Keep hose spray out of the joint between a robot's body and its deck. Both are 630 x 276 outside. The body's rim is a lip reaching 22 inward all round, of painted 3 mm sheet that is not perfectly level. It is flat but for its outer 6, which round down into the wall.

Ten M5 screws draw the deck down onto metal spacers, 8 across and 3 high, which fix the gap at 3 mm. From the middle of the rim the screws are at x ±193 and ±271, y ±127, and at x 304, y ±100. They run into nuts pressed into the lip, which are open to the inside of the body; thread locker seals the threads. Water may enter along a screw, so the seal must be unbroken on its inner side.

The joint sits in sun up to 55 °C and is opened now and then for service. 200 a year.

The spacers fix the gap, so thickness decides the squeeze. Closed-cell EPDM foam 5 thick is pressed to 3, which is 40 percent. That takes up an uneven lip, and the foam cannot be crushed further however hard the screws are tightened. EPDM also stands sun and water.

The ring is cut in one piece, so it has no joints at the corners. It measures 624 x 270 outside and 586 x 232 inside, a band 19 wide that ends flush with the lip's inner edge. Its outer 3 mm lie over the lip's bend, which drops 0.8 by the foam's edge, so the squeeze falls to 24 percent there; the other 16 mm lie on the flat.

Ten holes of 8 fit round the spacers and locate the ring during assembly. They leave 4 mm of foam outside each spacer and 7 mm inside, so water that follows a screw into the gap still meets an unbroken seal. The foam can't stop water that runs on down the thread into the body; the thread locker does, and it must be renewed each time the deck has been off. A steel-rule die cuts the outline and all the holes in one stroke.

The model, in CadQuery:

```python
"""Deck gasket."""

import cadquery as cq

SIDES = (-1, 1)  # right, left
TUB_L, TUB_W, TUB_T, TUB_LIP = 630, 276, 3, 22
DECK_GASKET_T = 5
DECK_SPACER_D = 8
WALL_X = TUB_L / 2
COVER_X = 232
COVER_SCREW_DX = 39
COVER_SCREW_Y = 127
COVER_SCREW_XS = [end * COVER_X + way * COVER_SCREW_DX for end in SIDES for way in SIDES]
COVER_SCREWS = [(x, side * COVER_SCREW_Y) for x in COVER_SCREW_XS for side in SIDES]
NOSE_SCREWS = [(WALL_X - TUB_LIP / 2, side * 100) for side in SIDES]

opening = (
    cq.Workplane("XY")
    .rect(TUB_L - 2 * TUB_LIP, TUB_W - 2 * TUB_LIP)
    .extrude(DECK_GASKET_T)
    .edges("|Z")
    .fillet(3)
)

gasket = (
    cq.Workplane("XY")
    .rect(TUB_L - 2 * TUB_T, TUB_W - 2 * TUB_T)
    .extrude(DECK_GASKET_T)
    .edges("|Z")
    .fillet(3)
    .cut(opening)
    .faces(">Z")
    .workplane(origin=(0, 0, 0))
    .pushPoints(COVER_SCREWS + NOSE_SCREWS)
    .hole(DECK_SPACER_D)
)

result = gasket
```
